Task: the clockwise propeller, seen from above, of a 30 g indoor quadcopter with four rotors.

The motor's shaft is 0.8 mm thick and stands 4.5 mm out of the can's face, which is the datum for heights. A fixed cap covers the can up to 0.7 mm. Nothing retains the propeller but the shaft, and a buyer must be able to pull it off and push on a new one by hand.

Neighbouring rotor axes are 41.5 mm away. Guards begin 19.5 mm from the axis. From 7.9 mm up, a support comes within 17.7 mm of it, and a grille closes the space at about 9 mm near the edge.

Each rotor lifts 7.5 gf in hover, at about 33,500 rpm, and about 10 gf at full thrust, at 38,000 rpm with 0.41 mN m. The motor's current limit allows 0.64 mN m. Blades will hit fingers and furniture. Two go in each craft, so 400,000 a year.

Blades that hit things should bend and spring back, so I mould them in PP. It is also light.

A diameter of 33.6 mm leaves 7.9 mm between neighbouring tips and 2.7 mm to the guards. There are two blades of 22 mm pitch, about 12 degrees at the tip and held to 30 degrees near the hub. They are widest, 5.7 mm, at two thirds of the radius. They are 0.8 mm thick with 0.36 mm edges, about the least that fills.

At 38,000 rpm the tips move at 67 m/s. A plain bar would see ρv²/2 = 2 MPa, and the narrow root roughly doubles that, which PP takes easily.

The hub's bore is 0.75 ±0.03 mm, so it grips the shaft by 0.02 to 0.08 mm. It must hold 0.64 mN m / 0.4 mm = 1.6 N of friction; pulling it off by hand needs a test. The shaft bottoms in it after 3.1 mm, which keeps the hub 0.7 mm above the cap.

The part in build123d (millimetres):

```python
"""Propeller A. Its hub's foot is z = 0, 1.4 mm above the can's face; MOTOR_Z (that face) and PROP_Z (this foot) are heights above the craft's feet."""

import math
from build123d import *

DRAFT = 1
LEAD_IN = 0.3
MOTOR_Z = 25.6
SHAFT_D = 0.8
SHAFT_OUT = 4.5
PROP_D = 33.6
PROP_PITCH = 22
PROP_ROOT_ANGLE = 30
PROP_Z = 27
PROP_HUB_D = 2.7
PROP_HUB_H = 6.2
PROP_BORE_D = 0.75  # press fit on the 0.8 mm motor shaft
PROP_BORE_L = MOTOR_Z + SHAFT_OUT - PROP_Z  # the shaft bottoms in it, which keeps the hub off the cap
BLADE_Z = 4
BLADE_T = 0.8  # the thinnest that fills in PP
BLADE_EDGE = 0.36
BLADE_BELLY = 0.08  # of the underside, below the chord
PIP = (0.9, 0.25)  # marks the anticlockwise propellers and their motors' arms: diameter, height
BLADE = ((0.7, 2), (2.6, 3), (5, 4.6), (8, 5.6), (11, 5.7), (13.8, 5.1), (15.7, 4), (PROP_D / 2, 2))  # radius, width
UP = (Align.CENTER, Align.CENTER, Align.MIN)
DOWN = (Align.CENTER, Align.CENTER, Align.MAX)


def lean(height, angle=DRAFT):
    return height * math.tan(math.radians(angle))


def pip():
    """A low round dot that stands on z = 0, with its root sunk."""
    diameter, height = PIP
    with BuildPart() as dot:
        with Locations((0, 0, height)):
            Cone(diameter / 2 + height, diameter / 2 - height, 2 * height, align=DOWN)
    return dot.part


def blade_slope(radius):
    """Rise of the chord for each millimetre of width, from the geometric pitch."""
    return min(PROP_PITCH / (2 * math.pi * radius), math.tan(math.radians(PROP_ROOT_ANGLE)))


hand = -1

with BuildPart() as blade:
    for radius, width in BLADE:
        rise = hand * blade_slope(radius) * width / 2
        thick = BLADE_T * math.hypot(1, blade_slope(radius))
        with BuildSketch(Plane.YZ.offset(radius)):
            with BuildLine():
                upper = ThreePointArc((-width / 2, BLADE_Z - rise + BLADE_EDGE / 2), (0, BLADE_Z + thick - BLADE_BELLY), (width / 2, BLADE_Z + rise + BLADE_EDGE / 2))
                lower = ThreePointArc((-width / 2, BLADE_Z - rise - BLADE_EDGE / 2), (0, BLADE_Z - BLADE_BELLY), (width / 2, BLADE_Z + rise - BLADE_EDGE / 2))
                Line(upper @ 0, lower @ 0)
                Line(upper @ 1, lower @ 1)
            make_face()
    loft()
with BuildPart() as prop:
    with BuildSketch(Plane.XZ) as half:
        Polygon((0, 0), (PROP_HUB_D / 2 - lean(BLADE_Z), 0), (PROP_HUB_D / 2, BLADE_Z), (PROP_HUB_D / 2 - lean(PROP_HUB_H - BLADE_Z), PROP_HUB_H), (0, PROP_HUB_H), align=None)
        fillet(half.vertices().group_by(Axis.Y)[-1].sort_by(Axis.X)[-1], 1.1)
    revolve(axis=Axis.Z)
    with PolarLocations(0, 2):
        add(blade.part)
    if hand > 0:
        with PolarLocations(BLADE[2][0], 2):
            with Locations(Location((0, 0, BLADE_Z + BLADE_T * math.hypot(1, blade_slope(BLADE[2][0])) - BLADE_BELLY), (PROP_ROOT_ANGLE, 0, 0))):
                add(pip())
    Cylinder(PROP_BORE_D / 2, PROP_BORE_L, align=UP, mode=Mode.SUBTRACT)
    Cone(SHAFT_D / 2 + 0.12, PROP_BORE_D / 2, LEAD_IN, align=UP, mode=Mode.SUBTRACT)

result = prop.part
```
